- Carries the tool on the last joint of a small robot arm. Trainees change tools often.
- Datum: the joint's axis and the face of its output ring, 42 mm across.
- The ring has a 12 mm bore, three M4 threads on a 30 mm circle at 90, 180 and 270°, and a 5 mm pin hole at 0°, 15.75 mm out.
- The tool side follows ISO 9409-1-31.5-4-M5: 40 h8 spigot, 20 H7 recess, four M5 on 31.5 mm at 45°, and a 5 mm pin hole in line with the ring's. Tools have pilots up to 4 mm long.
- The tool's face may lie at most 10 mm from the ring.
- Loads: 7 kg; peaks of 23 N m in twist and 41 N m in bending.
- Indoors, dry. 30 a year.

Two bolt patterns of nearly the same diameter have to share one small disc. Turning them by 45° keeps them apart: the M5 threads stand between the M4 holes.

The disc is 8 mm thick. The M4 heads sink 4.4 mm, which leaves 3.6 mm under them, and the M5 threads get the full 8 mm. Because these are used at every tool change, the material is C45 steel, blackened against rust.

The recess is 6 mm deep, so a 4 mm pilot doesn't bottom. That leaves a 2 mm floor, backed by a 3 mm spigot that centres the flange in the ring's 12 mm bore.

The reamed 5 mm hole goes right through, so one pin can clock ring, flange and tool. If it took all the twist, it would see 23 / 0.01575 = 1,460 N, or 74 MPa in shear.

Spigots and recess are turned; the holes follow on the mill.

The part in OpenSCAD (millimetres):

```openscad
// Tool flange. ISO 9409-1-31.5-4-M5.

$fn = 96;
eps = 0.01;

// Output ring
out_pcd = 30;
out_m = 4;
out_n = 4;
spigot = 12;
clear = 4.5;  // out_m screw
head = 7;     // ISO 4762

// ISO 9409-1-31.5-4-M5; one pin goes through it, into output ring and tool
d = 40;
thick = 8;
recess_d = 20;
recess = 6;
pcd = 31.5;
m = 5;
pin = 5;

// The solid of a profile of (diameter, z), turned about z.
module spun(profile) {
    rotate_extrude() polygon([for (p = profile) [p[0] / 2, p[1]]]);
}

module tool_flange_profile() {
    spun([
        [recess_d + 1, thick], [d - 1, thick], [d - 0.02, thick - 0.5], [d - 0.02, 0],
        [spigot, 0], [spigot, -2.5], [spigot - 1, -3], [0, -3],
        [0, thick - recess], [recess_d, thick - recess], [recess_d, thick - 0.5]
    ]);
}

// A hole from the top face down, at an angle on a pitch circle.
module hole(pcd, angle, d, depth) {
    rotate([0, 0, angle])
        translate([pcd / 2, 0, thick - depth])
            cylinder(d = d, h = depth + eps);
}

module tool_bolts() {
    for (k = [0 : 3])
        hole(pcd, 45 + 90 * k, m, thick + 1);
}

// The screws of the output ring. Its dowel stands in the tool flange in place of the first.
module output_bolts() {
    for (k = [1 : out_n - 1]) {
        hole(out_pcd, 360 * k / out_n, clear, thick + 0.5);
        hole(out_pcd, 360 * k / out_n, head + 0.6, out_m + 0.4);
    }
}

module dowel() {
    hole(pcd, 0, pin, thick + 2);
}

difference() {
    tool_flange_profile();
    tool_bolts();
    output_bolts();
    dowel();
}
```
